An underwater hull crawler needs buoyancy under its belly plate, between its tracks. Datum: the plate's underside, z up, x from the centre line, y aft; it drives toward -y.

- Net lift in fresh water: 2 kg or more, at 30 m depth.
- Plate: M4 threads at (±30, 150) and (±108, 215); screw heads 9.5 wide and 2.8 high at (±50, 148) and (±50, 250).
- Plate openings: 132 wide up to y = 137, and 144 wide from y = 160 to 228. Lips slope down ahead of y = 78, outside x = ±76. Housings pass 14.6 above.
- Track bolt heads reach in to x = ±145.6 at z = -20. Track motors, 56 across, lie about y = 326 outside x = ±110; their connectors begin at y = 315.
- A camera 54 wide and 42 deep, y = 217 to 263, looks aft.
- The hull lies at z = -58. A 2 mm sole is bonded underneath; keep it 10 clear.
- It must slide over growth, not catch it.
- 100 a year.

The lift has to come from a shape with a ramp, a notch and wells, so I foam it in a shut mould instead of carving a block. Closed-cell polyurethane of 150 kg/m³, sealed with epoxy paint, stands the 3 bar.

The block is 44 mm deep, which leaves 12 mm under the sole. Ahead of y = 132 its underside rises at 15 degrees, so growth is pressed down. A notch 86 mm wide, open aft, frees the camera's view.

Four holes take standoffs from the plate's threads. Wells 19 mm wide from below leave 20 mm of foam above each washer. Shallow pockets clear the screw heads. Two humps rise 10.8 mm through the plate's openings and use that space too.

All walls have 2 degrees of draft, and the mould parts at the upper face. The volume is about 2.7 litres, so the net lift is 2.7 x 0.85 = 2.3 kg.

CAD program (FreeCAD, mm):

```python
"""Belly float. Hangs from z = 0 on four standoffs; its ramp rides over fouling, and the rear camera looks out of its notch."""

import math
import FreeCAD as App
import Part
from FreeCAD import Vector

SIDES = (1, -1)  # left, right
DOWN = Vector(0, 0, -1)
PLATE = 4.76
BELLY_TOP = 63
BELLY_WINDOW = (72, 160, 228)  # half width, from and to
SADDLE_Y = (-105, -20, 148, 250)
BELLY_SCREW_X = 50
KEEL_Z = 14
KEEL_KNEE = 132
KEEL_SLOPE = 15
KEEL_PLAN = [(72, -4, 8), (72, 80, 4), (144.5, 80, 6), (144.5, 286, 6), (108, 296, 6), (108, 314, 8)]
KEEL_HUMPS, HUMP_TOP = [(38, 2, 134), (60, BELLY_WINDOW[1] + 2, BELLY_WINDOW[2] - 2)], 69  # half width, from and to; above them 3.9 mm is left for water to flow under the housings
KEEL_NOTCH, KEEL_SCREWS, KEEL_POST = (43, 194), [(30, 150), (108, 215)], 20
POST_HOLE = 12
WELL_D = 19


def polar(r, angle, about=(0, 0)):
    return about[0] + r * math.cos(math.radians(angle)), about[1] + r * math.sin(math.radians(angle))


def both_sides(points):
    """The left half of an outline, followed by its mirror image."""
    return [*points, *[(-x, *rest) for x, *rest in reversed(points)]]


def paired(points):
    return [(s * x, *rest) for x, *rest in points for s in SIDES]


def outline(corners, z, inset=0):
    """A wire at height z through counterclockwise corners (x, y, radius), moved inwards by inset."""
    arcs = []
    for i, (x, y, radius) in enumerate(corners):
        corner = Vector(x, y, z)
        before = (Vector(*corners[i - 1][:2], z) - corner).normalize()
        after = (Vector(*corners[(i + 1) % len(corners)][:2], z) - corner).normalize()
        half_angle = before.getAngle(after) / 2
        inwards = (before + after).normalize()
        centre = corner + inwards * (radius / math.sin(half_angle))
        reach = radius / math.tan(half_angle)
        convex = before.cross(after).z < 0
        scale = (radius - inset if convex else radius + inset) / radius
        arcs.append((
            centre + (corner + before * reach - centre) * scale,
            centre - inwards * (radius * scale),
            centre + (corner + after * reach - centre) * scale,
        ))
    edges = []
    for i, arc in enumerate(arcs):
        edges.append(Part.LineSegment(arcs[i - 1][2], arc[0]).toShape())
        edges.append(Part.Arc(*arc).toShape())
    return Part.Wire(edges)


def across_middle(half, start, end, radius=5):
    """The corners of a rounded rectangle that lies evenly about the y axis."""
    return both_sides([(half, start, radius), (half, end, radius)])


BELLY_Z = BELLY_TOP - PLATE
BELLY_SCREWS = paired([(BELLY_SCREW_X, y) for y in SADDLE_Y[2:]])
KEEL_DEPTH, KEEL_DRAFT = BELLY_Z - KEEL_Z, 2
DRAFT_RATIO = math.tan(math.radians(KEEL_DRAFT))


def drafted(corners, z, height):
    """A solid from z up, or down if height is negative, that narrows on its way."""
    return Part.makeLoft([outline(corners, z), outline(corners, z + height, abs(height) * DRAFT_RATIO)], True, True)


def camera_notch():
    half, start = KEEL_NOTCH
    return drafted(across_middle(half, start, start + 160, 10), -KEEL_DEPTH, KEEL_DEPTH)


def screw_wells(screws, floor, depth):
    """Holes up through a float for its standoffs, and wells under them for the washers."""
    wells = []
    for d, height in ((POST_HOLE, depth), (WELL_D, depth - KEEL_POST)):
        for x, y in paired(screws):
            wells.append(Part.makeCone(d / 2, d / 2 - height * DRAFT_RATIO, height, Vector(x, y, floor)))
    return wells


def below_ramp():
    knee = (KEEL_KNEE, -KEEL_DEPTH)
    front = polar(200, 180 - KEEL_SLOPE, knee)
    back = polar(50, -KEEL_SLOPE, knee)
    points = [Vector(-200, y, z) for y, z in (front, back, (front[0], back[1]), front)]
    return Part.Face(Part.makePolygon(points)).extrude(Vector(400, 0, 0))


block = drafted(both_sides(KEEL_PLAN), 0, -KEEL_DEPTH)
block = block.cut(below_ramp())
block = block.cut(camera_notch())
for well in screw_wells(KEEL_SCREWS, -KEEL_DEPTH, KEEL_DEPTH):
    block = block.cut(well)
for x, y in BELLY_SCREWS:
    block = block.cut(Part.makeCone(6.5, 6.5 - 4 * DRAFT_RATIO, 4, Vector(x, y, 0), DOWN))
for hump in KEEL_HUMPS:
    block = block.fuse(drafted(across_middle(*hump), 0, HUMP_TOP - BELLY_Z))

result = block.removeSplitter()
Part.show(result)
```
